- **Purpose:** closes the front or rear of a bench's storage box and keeps the middle of its floor from sagging. It must look like timber boards.
- **Datum:** d inward from the panel's outer face, h up along the panel from the level floor. The panel leans 3.5° inward.
- **Floor:** a 4 mm high lip stands outside d 2.7. Six hooks, 2.5 mm above the floor, reach from d 22 to 17 and pull down with 150 N in all.
- **Top rail:** covers everything above h 285, between d 2.8 and 16.2. At the rear, its ribs rest on the panel at h 297.
- **Legs:** inner faces 1,188 mm apart; the hollows behind them end 1,238 mm apart. The panel enters endwise.
- **Environment:** outdoors, −20 to 50 °C.
- **Quantity:** 80,000 a year, the same piece front and rear.

The section can stay the same from end to end, so the panel is extruded in PP and sawn. One die serves front and rear.

It is a double wall 16 mm thick with 1.2 mm skins and 1 mm webs. Standing on edge it is a deep beam: 150 N over 1,188 mm gives less than 1 MPa. Three raised faces, 86 mm high and 5 mm apart, give the look of boards.

At the foot, a flange 6 mm wide and 2.2 mm thick slides under the hooks. The underside is cut at 3.5° to sit flat on the level floor. The top is set back 3 mm at the front, which makes a tongue for the rail, and ends at 297 mm.

The length is 1,232 mm. From 20 to 50 °C, PP at 0.13 mm per metre and degree grows 2.4 mm at each end, and 2.8 mm is free. The ends stay 22 mm inside the legs.

The model, in FreeCAD:

```python
"""Wall panel."""

from math import radians, tan
import FreeCAD as App
import Part
from FreeCAD import Vector

LEAN = 3.5  # legs and long walls lean inward
GAP = 0.3  # play between mouldings
GROWTH = 2.5  # steel tubes tie the two ends; the long plastic pieces have this room at each end for sun and scatter
SLOPE = tan(radians(LEAN))
LEG_X = 594
REBATE_X = 41
PLANK_T, PLANK_PITCH, PLANK_GAP, PLANK_EDGE, NECK, PLANKS = 16, 91, 5, 1.5, 3, 3
SKIN, WEB, CELL_R, PLANK_CELLS = 1.2, 1, 0.7, 3
WALL_FOOT = 11
WALL_TONGUE = 18
FLANGE_W, FLANGE_T = 6, 2.2  # runs under the floor's hooks
END_U = REBATE_X - PLANK_T - GAP
END_X = LEG_X + END_U  # the floor ends here
WALL_X = END_X - GROWTH  # long walls and front rail end here


def cells(d0, d1, h0, h1, count=1, web=WEB):
    """Hollows of a double wall, parted by webs."""
    pitch = (h1 - h0 + web) / count
    hollows = []
    for i in range(count):
        box = Part.makeBox(length, d1 - d0, pitch - web, Vector(-WALL_X, d0, h0 + i * pitch))
        long_edges = [e for e in box.Edges if e.BoundBox.XLength > length / 2]
        hollows.append(box.makeFillet(CELL_R, long_edges))
    return hollows


def wall_outline():
    """Three planks with a set-back neck below and above, and a flange at the foot."""
    toe = PLANK_T + FLANGE_W
    points = [
        (NECK, NECK * SLOPE),
        (toe, toe * SLOPE),
        (toe, toe * SLOPE + FLANGE_T),
        (PLANK_T, PLANK_T * SLOPE + FLANGE_T),
        (PLANK_T, height),
        (NECK, height),
    ]
    for low in reversed(lows):
        high = low + face
        points += [
            (NECK, high),
            (PLANK_EDGE, high),
            (0, high - PLANK_EDGE),
            (0, low + PLANK_EDGE),
            (PLANK_EDGE, low),
            (NECK, low),
        ]
    return points


length = 2 * WALL_X
face = PLANK_PITCH - PLANK_GAP
height = WALL_FOOT + PLANKS * PLANK_PITCH - PLANK_GAP + WALL_TONGUE
lows = [WALL_FOOT + k * PLANK_PITCH for k in range(PLANKS)]

outline = [Vector(-WALL_X, y, z) for y, z in wall_outline()]
piece = Part.Face(Part.makePolygon(outline + outline[:1])).extrude(Vector(length, 0, 0))

hollows = []
for k, low in enumerate(lows):
    hollows += cells(SKIN, PLANK_T - SKIN, low + SKIN, low + face - SKIN, PLANK_CELLS)
    hollows += cells(NECK + SKIN, PLANK_T - SKIN, low - PLANK_GAP if k else FLANGE_T + 1, low)
hollows += cells(NECK + SKIN, PLANK_T - SKIN, height - WALL_TONGUE, height - SKIN)
piece = piece.cut(hollows)

result = piece
Part.show(result)
```
